The rear ball bearing of a router spindle, 20 x 42 x 12 mm, needs a carrier that follows the shaft as heat lengthens it by 0.1 mm, while six springs of 21 N each push the outer ring away from the nose. Taking the upper face of the steel seat as zero, the seat's 48 mm bore runs 24 mm down and the bearing lies from 6 to 18 mm down, with an outer-ring shoulder of 37 mm; the springs, 5 mm in diameter, stand 1 mm proud of the face at 28 mm radius, and midway between two of them a 3 mm pin stands 3.5 mm proud. A bridge above leaves a space 5 mm high and 63 mm across, the winding starts 27 mm down, the bearing passes on 160 N sideways, the carrier may not turn, and 300 are wanted a year.

Play and wear decide this part: any looseness in the guide lets the shaft's rear end move. It is turned from 100Cr6, hardened, and ground to 0.008 mm of play in its own seat; guide, bore and lip are ground in one holding.

The lip under the bearing is 7 mm thick, which puts the bearing at the middle of the 24 mm guide, so the 160 N doesn't tilt the sleeve. It lifts the outer ring with 6 × 21 = 126 N. The bore is open above, so the bearing drops in from there.

The 62 mm flange just covers the springs, whose outer edges lie at 30.5 mm radius. At 3 mm thick it keeps 1 mm of travel each way, ten times the shaft's growth. A 3.6 mm hole slides over the pin and stops rotation.

Two grooves in the guide hold grease. The lower one lies beside the lip, clear of the undercut round the bearing's lower end, where the wall is only 2.6 mm.

The part in CadQuery (millimetres):

```python
"""Sliding sleeve. Heights run up from its lower end, which lies 25 mm below the seat's upper face."""

import cadquery as cq
from math import cos, radians, sin

REAR_OD = 42
REAR_OUTER = 37
SLEEVE_D = 48
SLEEVE_L = 29
SLEEVE_LIP = 7
SLEEVE_FLANGE_D = 62
SLEEVE_FLANGE_T = 3
UNDERCUT_D, UNDERCUT_W = REAR_OD + 0.8, 1.5
SPRING_R = 28
PIN_HOLE = 3.6
CLOSE = 0.008
RELIEF_R, RELIEF_DEPTH, RELIEF_OFF = 1, 0.8, 1.1  # radius, depth, middle from a shoulder


def polar(radius, *angles):
    return [(radius * cos(radians(a)), radius * sin(radians(a))) for a in angles]


[PIN] = polar(SPRING_R, 150)


def section(*points):
    """Half section of a round piece through (diameter, height) points."""
    return cq.Workplane("XZ").polyline([(d / 2, z) for d, z in points]).close()


def band(inner, outer, length, start=0):
    """Half section of a plain ring."""
    return section((inner, start), (outer, start), (outer, start + length), (inner, start + length))


def reliefs(centres):
    """Half section of relief grooves, each given by the diameter that it lies in and its middle."""
    return (
        cq.Workplane("XZ")
        .pushPoints([(d / 2 - RELIEF_DEPTH + RELIEF_R, z) for d, z in centres])
        .circle(RELIEF_R)
    )


SLEEVE_NECK, GUIDE_D = SLEEVE_L - SLEEVE_FLANGE_T, SLEEVE_D - CLOSE
SLEEVE_OUTSIDE = [(SLEEVE_D - 1, 0), (GUIDE_D, 1), (GUIDE_D, SLEEVE_NECK), (SLEEVE_FLANGE_D, SLEEVE_NECK), (SLEEVE_FLANGE_D, SLEEVE_L)]
SLEEVE_BORE = [(REAR_OD + 1, SLEEVE_L), (REAR_OD, SLEEVE_L - 1), (REAR_OD, SLEEVE_LIP), (REAR_OUTER, SLEEVE_LIP), (REAR_OUTER, 0)]
SLEEVE_RELIEFS = [(GUIDE_D, SLEEVE_LIP - 2), (GUIDE_D, SLEEVE_NECK - RELIEF_OFF)]  # both are filled with grease

sleeve = (
    section(*SLEEVE_OUTSIDE, *SLEEVE_BORE)
    .revolve(360, (0, 0, 0), (0, 1, 0))
    .cut(reliefs(SLEEVE_RELIEFS).revolve(360, (0, 0, 0), (0, 1, 0)))
    .cut(band(REAR_OUTER, UNDERCUT_D, UNDERCUT_W, SLEEVE_LIP).revolve(360, (0, 0, 0), (0, 1, 0)))
    .copyWorkplane(cq.Workplane("XY", origin=(0, 0, SLEEVE_L)))
    .pushPoints([PIN])
    .hole(PIN_HOLE)
)

result = sleeve
```
